- Closes the gear end of a small motor, holds one rotor bearing, and stops the first gear stage from drifting toward the motor.
- Datum: the casing's end edge. Casing: bore 92.00 mm, wall 1 mm, with three holes for radial M4 × 6 screws, 5 mm inboard.
- Bearing 6805 (25 × 37 × 7 mm), from 3.2 to 10.2 mm inboard. A wave washer, 36.6 mm across and 1.2 mm high when squeezed, pushes it inboard with 40 N.
- Rotor: about 0.6 kg, 1,365 rpm, air gap 0.3 mm.
- A gear socket, 30 mm across, turns on the axis from 6.7 mm outboard to 0.3 mm inboard.
- Four acetal planets circle at 30 mm radius and 325 rpm. Their 12.8 mm collars need a smooth stop 6.7 mm outboard.
- Live coil heads begin 12.5 mm inboard; stay 3 mm away.
- Oil splash, 80 °C.
- 20,000 a year.

Bearing seat and spigot must share one axis, or the rotor would use up its 0.3 mm air gap. I die cast the shield in A380, which gives web, hub and rim in one shot, and turn seat and spigot in one holding.

The spigot is 92.06 mm across, slightly tight in the casing, and a 2 mm ledge stops on the casing's edge. The rim is about 6 mm thick, so each screw has 5 mm of thread after passing the casing. The web between rim and hub is 3 mm.

The 37 mm seat ends at a shoulder 2 mm inboard of the casing's edge. That leaves the washer its 1.2 mm behind the bearing. The hole narrows to 32.6 mm and clears the turning socket by 1.3 mm.

A ring at 30 mm radius stands 4.7 mm out from the web to meet the planets' collars. Its end is 3 mm wide and faced smooth, so it touches only the collars. Inboard, the shield stops 3.5 mm short of the coils.

The part in CadQuery (millimetres):

```python
"""Front shield. z = 0 is the web's outer face, 2 mm outboard of the casing's end edge; +z points inboard."""

import cadquery as cq

ROTOR_BEARING = 25, 37, 7, 28.8  # ISO 15, 6805
MODULE = 1.5
TEETH = 20
THRUST_L = 4.7  # faced ring on the front shield that the first planets run against
ORBIT = MODULE * TEETH
STATOR_D = 92
STACK_GRIP = 0.06
SHIELD_L, SHIELD_WEB, SHIELD_LIP, SHIELD_RIM, SHIELD_HOLE = 11, 3, 2, 6, 33
SHIELD_HUB = 44
CASING_T = 1
SCREWS = 3
SCREW_D = 4
SCREW_AT = 7
SPIGOT_D = STATOR_D + STACK_GRIP
BEARING_FLOOR = SHIELD_L - ROTOR_BEARING[2]


def half_section(*points):
    """The (radius, z) outline of a round piece."""
    return cq.Workplane("XZ").polyline(points).close()


def shield_body():
    """Web, spigot and bearing hub."""
    spigot, hub, seat = SPIGOT_D / 2, SHIELD_HUB / 2, ROTOR_BEARING[1] / 2
    return (
        half_section((SHIELD_HOLE / 2 - 0.2, 0), (spigot + CASING_T, 0), (spigot + CASING_T, SHIELD_LIP), (spigot, SHIELD_LIP),
                     (spigot, SHIELD_L - 0.5), (spigot - 0.5, SHIELD_L), (spigot - SHIELD_RIM + 0.4, SHIELD_L), (spigot - SHIELD_RIM, SHIELD_WEB),
                     (hub + 0.4, SHIELD_WEB), (hub, SHIELD_L), (seat + 0.5, SHIELD_L), (seat, SHIELD_L - 0.5), (seat, BEARING_FLOOR),
                     (SHIELD_HOLE / 2, BEARING_FLOOR))
        .revolve(360, (0, 0, 0), (0, 1, 0))
        .edges("%CIRCLE")
        .filter(lambda e: abs(e.Center().z - SHIELD_WEB) < 1e-4)
        .fillet(1)
    )


drilled = True

thrust_ring = half_section(
    (ORBIT - 2, 0), (ORBIT - 1.5, -THRUST_L), (ORBIT + 1.5, -THRUST_L), (ORBIT + 2, 0)
).revolve(360, (0, 0, 0), (0, 1, 0))
shield = shield_body().union(thrust_ring)

if drilled:
    screw_hole = (
        cq.Workplane("YZ", origin=(STATOR_D / 2, 0, SCREW_AT))
        .circle(SCREW_D / 2)
        .extrude(3 * SHIELD_RIM / 2, both=True)
    )
    for i in range(SCREWS):
        shield = shield.cut(screw_hole.rotate((0, 0, 0), (0, 0, 1), i * 360 / SCREWS))

result = shield
```
